Above a drone's hub, this deck carries a flight controller 36 mm square, with M3 holes at 30.5 mm square and its sides parallel to the craft's nose line. From the hub centre, x across, it rests on M3 pillars at (±40, ±30) and holds four more pillars, 31.8 mm out on the x and y axes, for a cover above. Hub bolts 20 mm below it, at 50 mm radius and every 60° from the x axis, must stay within reach of a 2 mm hex key. Other bolts at 78 mm radius are worked from above too, so nothing may reach past 70 mm. Cables rise through the middle. It carries up to 3 N, and 2,000 are made each year.

With only 3 N to carry, 1 mm phenolic sheet is enough, routed in one set-up. A disc of 114 mm takes in the lower pillars at 50 mm radius and stays well inside the 70 mm limit.

Access decides the openings. Four 4 mm holes lie over the hub bolts at 60°, 120°, 240° and 300°. The bolts at 0° and 180° are reached through the rim windows on that axis, so they need no hole of their own. Four triangular windows on the diagonals take out more mass, between the controller's holes and the lower pillars. An 18 mm centre hole passes the cables. The upper pillars stand opposite the middles of the controller's sides, more than 10 mm away, which leaves room for plugs.

CAD program (build123d, mm):

```python
"""Middle deck. Windowed disc that carries a 30.5 mm flight controller between the top deck's pillars."""

from math import cos, radians, sin
from build123d import *

deck_sheet = 1
bolt_hole = 3.2
pivot_r = 50
folds = {"rear right": (60, -1), "rear left": (120, 1), "front left": (240, -1), "front right": (300, 1)}  # arm, and the way it swings
board_pitches = (30.5, 45)  # standard M3 seats of flight controllers and distribution boards, square to the nose
pillar_pitch = (80, 60)
top_pitch = 45
deck_d, deck_rim, deck_hole, deck_corner = 114, 4, 18, 1.5
deck_window_from, deck_window_half = 36, 21
vent_from, vent_to, vent_half = 25, 44, 17
key_hole = 4  # over the pivot bolts
deck_turn = 45


def polar(r, angle):
    return r * cos(radians(angle)), r * sin(radians(angle))


def quarters(x, y):
    return [(x, y), (-x, y), (-x, -y), (x, -y)]


deck_pillars = quarters(pillar_pitch[0] / 2, pillar_pitch[1] / 2)
top_pillars = [tuple(Vector(p).rotate(Axis.Z, deck_turn))[:2] for p in quarters(top_pitch / 2, top_pitch / 2)]
small_board, large_board = (quarters(pitch / 2, pitch / 2) for pitch in board_pitches)


def triangle(apex, base, half, corner):
    """A window along x that points to the centre."""
    with BuildSketch() as window:
        Polygon((apex, 0), (base, -half), (base, half), align=None)
        fillet(window.vertices(), corner)
    return window.sketch


rim = deck_d / 2 - deck_rim
with BuildSketch() as window:
    Polygon((deck_window_from, 0), (rim, -deck_window_half), (rim, deck_window_half), align=None)
    Circle(rim, mode=Mode.INTERSECT)
    fillet([v for v in window.vertices() if v.X < rim - 0.1], deck_corner)
with BuildPart() as deck:
    with BuildSketch():
        Circle(deck_d / 2)
        Circle(deck_hole / 2, mode=Mode.SUBTRACT)
        with PolarLocations(0, 4):
            add(window.sketch, mode=Mode.SUBTRACT)
        with PolarLocations(0, 4, deck_turn):
            add(triangle(vent_from, vent_to, vent_half, deck_corner), mode=Mode.SUBTRACT)
    extrude(amount=deck_sheet)
    with Locations(*deck_pillars, *top_pillars, *small_board):
        Hole(bolt_hole / 2)
    with Locations(*[polar(pivot_r, angle) for angle, _ in folds.values()]):
        Hole(key_hole / 2)

result = deck.part
```
